Six fixed seals part the chambers of a spool valve. Each needs a rigid carrier for a rubber lip, which is bonded inside it, and an O-ring outside it.
- Valve bore: 13 mm. Spool: 9 mm, sliding through.
- O-ring: 11.5 x 1 mm, to be squeezed 15 to 25% in the bore.
- Lip: 8.75 mm free inside diameter, 1.3 mm wide at its root, to be squeezed 10 to 15% on the spool.
- Seals repeat every 11.25 mm, with spacers 9 mm long between them. The spacers press on the carrier's end faces with four feet reaching from 11.1 to 12.8 mm diameter.
- 10 bar on either side, which makes 69 N along the bore.
- Filtered air, greased, -10 to +60 °C.
- Quantity: 18,000 a year.

Pitch less spacer leaves exactly 2.25 mm for the ring's width, and that width adds up six times, so both ends are faced. Free-cutting brass tube suits a small ring turned in this number, and the rubber can be moulded straight into it.

The O-ring groove has an 11.5 mm floor. In a 13 mm bore that leaves 0.75 mm for a 1 mm cord, a 25% squeeze. At 1.3 mm wide the groove is 81% full, so the rubber has room to spread.

The inside diameter is 10.5 mm. It leaves 0.5 mm of brass under the groove and gives the lip a height of 0.875 mm; the spool presses it back 0.125 mm, or 14%. The outside is 12.9 mm, a gap of 0.05 mm a side that the O-ring cannot squeeze into easily.

Both inner rims have a 0.4 mm bevel, and the end faces still offer the spacers a band from 11.3 to 12.9 mm.

CAD program (CadQuery, mm):

```python
"""Seal ring. Carries the lip inside and the O-ring outside; the spacers bear on its faces."""

import cadquery as cq

RING_OD, RING_ID, RING_W, RING_BEVEL = 12.9, 10.5, 2.25, 0.4
ORING_ID = 11.5
ORING_GROOVE = 1.3

groove = (
    cq.Workplane("XZ")
    .moveTo(RING_OD / 2, 0)
    .rect(RING_OD - ORING_ID, ORING_GROOVE)
    .revolve(360, (0, 0, 0), (0, 1, 0))
)

ring = (
    cq.Workplane("XY")
    .cylinder(RING_W, RING_OD / 2)
    .faces(">Z")
    .workplane()
    .hole(RING_ID)
    .faces("|Z")
    .edges(cq.selectors.RadiusNthSelector(0))
    .chamfer(RING_BEVEL)
    .cut(groove)
)

result = ring
```
